Motor leads run through thin metal tubes on a small aircraft, and vibration would saw them through on the cut ends. Each tube end needs a protector.

- Tube: 16 mm outside, 14.8 mm bore, square-cut.
- At one end the tube stops against a wall, with 1 mm left for the protector between them. A clamp closes on the tube's outside, so nothing may stand out past 16 mm.
- At the other end a 4 mm post crosses the bore, its axis 7 mm inside the tube. The leads pass on both sides of it.
- Three leads of 3 mm each, pulled through by hand.
- It must stay in by itself, and go in without tools or glue.
- Outdoors, in sun and damp. 32,000 a year.

A soft plug that grips the bore needs neither glue nor a groove in the tube. EPDM stands sun and damp, and this shape is simple to compression mould, parted under the flange.

The plug is 15.2 mm across, 0.4 mm more than the bore, and goes 3 mm in, which keeps it clear of the post. Its first millimetre tapers from 14.2 mm so that a thumb can start it. The flange is 1 mm thick to fill the gap at the wall, and 15.8 mm across, so it covers the cut edge and stays inside the tube's outline.

The bore is 12.8 mm, and closes to about 12.4 mm when the tube squeezes the plug. Measured across the post, that leaves 4.2 mm on each side, enough for a 3 mm lead. The outer edge of the bore is rounded to 0.8 mm, because that is where the leads bend and rub.

The part in FreeCAD (millimetres):

```python
"""Lead bush. Keeps the motor leads off the edge of an arm tube's end, which bears on z = 0."""

import math

import FreeCAD as App
import Part
from FreeCAD import Vector

BUSH_D, BUSH_BORE, BUSH_L, BUSH_FLANGE, BUSH_FLANGE_D = 15.2, 12.8, 3, 1, 15.8
BUSH_FILLET = 0.8

# half section in the XZ plane, with the bore's top corner rounded
outline = Part.makePolygon([
    Vector(BUSH_BORE / 2, 0, BUSH_FLANGE - BUSH_FILLET),
    Vector(BUSH_BORE / 2, 0, -BUSH_L),
    Vector(BUSH_D / 2 - 0.5, 0, -BUSH_L),
    Vector(BUSH_D / 2, 0, 1 - BUSH_L),
    Vector(BUSH_D / 2, 0, 0),
    Vector(BUSH_FLANGE_D / 2, 0, 0),
    Vector(BUSH_FLANGE_D / 2, 0, BUSH_FLANGE),
    Vector(BUSH_BORE / 2 + BUSH_FILLET, 0, BUSH_FLANGE),
])
centre = Vector(BUSH_BORE / 2 + BUSH_FILLET, 0, BUSH_FLANGE - BUSH_FILLET)
d = BUSH_FILLET * math.sqrt(0.5)
rounding = Part.Arc(
    centre + Vector(0, 0, BUSH_FILLET),
    centre + Vector(-d, 0, d),
    centre + Vector(-BUSH_FILLET, 0, 0),
).toShape()
section = Part.Face(Part.Wire(outline.Edges + [rounding]))
bush = section.revolve(Vector(0, 0, 0), Vector(0, 0, 1), 360)

result = bush
Part.show(result)
```
